This part joins a powered prosthetic hand to the forearm socket and lets the hand turn against friction. Distances run backwards from its front face; angles run from the palm's side, with the hand at mid-travel, toward the little finger.

- Friction ring on the front: 52.4 mm outside, 43.5 mm bore, 0.8 mm thick, to be centred.
- Pressed bush at the front: 18 mm outside, 6 mm long. A 32 mm thrust washer bears behind it.
- Stop pin of the hand: 2.02 mm, on radius 18.5 mm, reaching 2.2 mm in. It travels 174° each way from 45°.
- Socket ring: 48.2 mm bore, its end at 2 mm; four M4 screws at 8.2 mm, at 45°, 135°, 225° and 315°.
- Lid at 25.3 mm: 34.9 mm pilot; three M2 screws on radius 20 mm at 5°, 125° and 245°.
- Load: 200 N across the axis, 90 mm ahead.
- Dry, worn daily; as light as the threads allow. 150 a year.

The cup is a body of revolution with a few holes, so it is turned from 6061 and then drilled and milled. The outside is 48 mm, with a 53 mm lip, 2 mm thick, that meets the socket ring. A raised nose, 0.5 mm high and 43.2 mm across, centres the friction ring.

At the M4 screws the load makes 200 N × 98 mm = 19.6 N m. The hand turns, so this can fall in line with two of them, 48 mm apart, which then take about 410 N each. A 35 mm bore leaves 6.5 mm of wall for their threads. Between these and the lid's tapped holes nothing needs that wall, so it is relieved to 2.5 mm from 11.5 to 18.5 mm.

The pin runs in an arc groove 3 mm wide and 2.4 mm deep, which leaves 3.6 mm of floor. With 174° each way, the land between the groove's ends is only about 1.8 mm wide. That is the price of the long travel.

The model, in OpenSCAD:

```openscad
/* Wrist cup. x runs forward from the front of the hand's flange, so the cup's front face lies at x = -3.3; z points to the palm's side. */

$fn = 96;
eps = 0.01;

WRIST_RANGE = [-174, 174];
DOWEL = 2.02;
PRINT_PLAY = 0.15;
LEAD_IN = 0.3;
FLANGE_D = 53;
FLANGE_T = 2.5;
RING_BORE = 43.5;
RING_T = 0.8;
RING_PILOT = 0.5;
// the socket's ring, 2 thick, is bored 48.2 and takes four M4 screws
CUP_D = 48;
CUP_L = 25.3;
LIP_T = 2;
CUP_BORE = 35;
CUP_WALL = 6;
BUSH_D = 18;
// the wall is thick only where it is tapped
CUP_RELIEF_D = 43;
CUP_RELIEF_X = [-21.8, -14.8];
CUP_X = -FLANGE_T - RING_T;
SOCKET_SCREW_X = -11.5;
SOCKET_SCREW_ANGLES = [45, 135, 225, 315];
STOP_R = 18.5;
STOP_ANGLE = 45;
STOP_GROOVE = 3;
STOP_DEPTH = 2.4;
LID_SCREW_R = 20;
LID_SCREW_ANGLES = [5, 125, 245];
LID_TAP_L = 5.5;

function polar(r, angle, about = [0, 0]) = about + r * [cos(angle), sin(angle)];

// Stands a part drawn along z on the wrist's axis: its x, y and z become y, z and x.
module along_x() {
    rotate([90, 0, 90]) children();
}

// Turns from the palm's side toward the little finger.
module clock(angle) {
    rotate(90 + angle) children();
}

// The groove in which a stop pin runs from one angle to the other.
module arc_slot(r, wide, start, end) {
    spare = (wide - DOWEL) / 2 / r * 180 / PI;
    a = start + spare;
    b = end - spare;
    steps = 180;
    polygon(concat(
        [for (i = [0:steps]) polar(r + wide / 2, a + (b - a) * i / steps)],
        [for (t = [5:5:175]) polar(wide / 2, b + t, polar(r, b))],
        [for (i = [steps:-1:0]) polar(r - wide / 2, a + (b - a) * i / steps)],
        [for (t = [185:5:355]) polar(wide / 2, a + t, polar(r, a))]
    ));
}

// Half section: radius, then place along the wrist.
module cup_section() {
    rear = CUP_X - CUP_L;
    wall = CUP_X - CUP_WALL;
    lip = CUP_X - LIP_T;
    r = CUP_D / 2;
    nose = CUP_X + RING_PILOT;
    pilot = RING_BORE / 2 - PRINT_PLAY;
    polygon([
        [CUP_BORE / 2 + LEAD_IN, rear],
        [CUP_BORE / 2, rear + LEAD_IN],
        [CUP_BORE / 2, wall],
        [BUSH_D / 2, wall],
        [BUSH_D / 2, CUP_X],
        [BUSH_D / 2 + RING_PILOT, nose],
        [pilot, nose],
        [pilot, CUP_X],
        [FLANGE_D / 2, CUP_X],
        [FLANGE_D / 2, lip + LEAD_IN],
        [FLANGE_D / 2 - LEAD_IN, lip],
        [r, lip],
        [r, rear + LEAD_IN],
        [r - LEAD_IN, rear]
    ]);
}

module wrist_groove() {
    middle = 90 + STOP_ANGLE;
    translate([0, 0, CUP_X - STOP_DEPTH])
        linear_extrude(STOP_DEPTH + 1)
            arc_slot(STOP_R, STOP_GROOVE, middle + WRIST_RANGE[0], middle + WRIST_RANGE[1]);
}

module socket_screws() {
    depth = (CUP_D - CUP_BORE) / 2 + 1;
    for (a = SOCKET_SCREW_ANGLES)
        clock(a)
            translate([CUP_D / 2 - depth, 0, SOCKET_SCREW_X])
                rotate([0, 90, 0])
                    cylinder(d = 4, h = depth + 1);
}

module lid_screws() {
    for (a = LID_SCREW_ANGLES)
        clock(a)
            translate([LID_SCREW_R, 0, CUP_X - CUP_L - eps])
                cylinder(d = 2, h = LID_TAP_L + eps);
}

module cup() {
    along_x()
        difference() {
            rotate_extrude($fn = 192) cup_section();
            translate([0, 0, CUP_RELIEF_X[0]])
                cylinder(d = CUP_RELIEF_D, h = CUP_RELIEF_X[1] - CUP_RELIEF_X[0], $fn = 192);
            socket_screws();
            lid_screws();
            wrist_groove();
        }
}

cup();
```
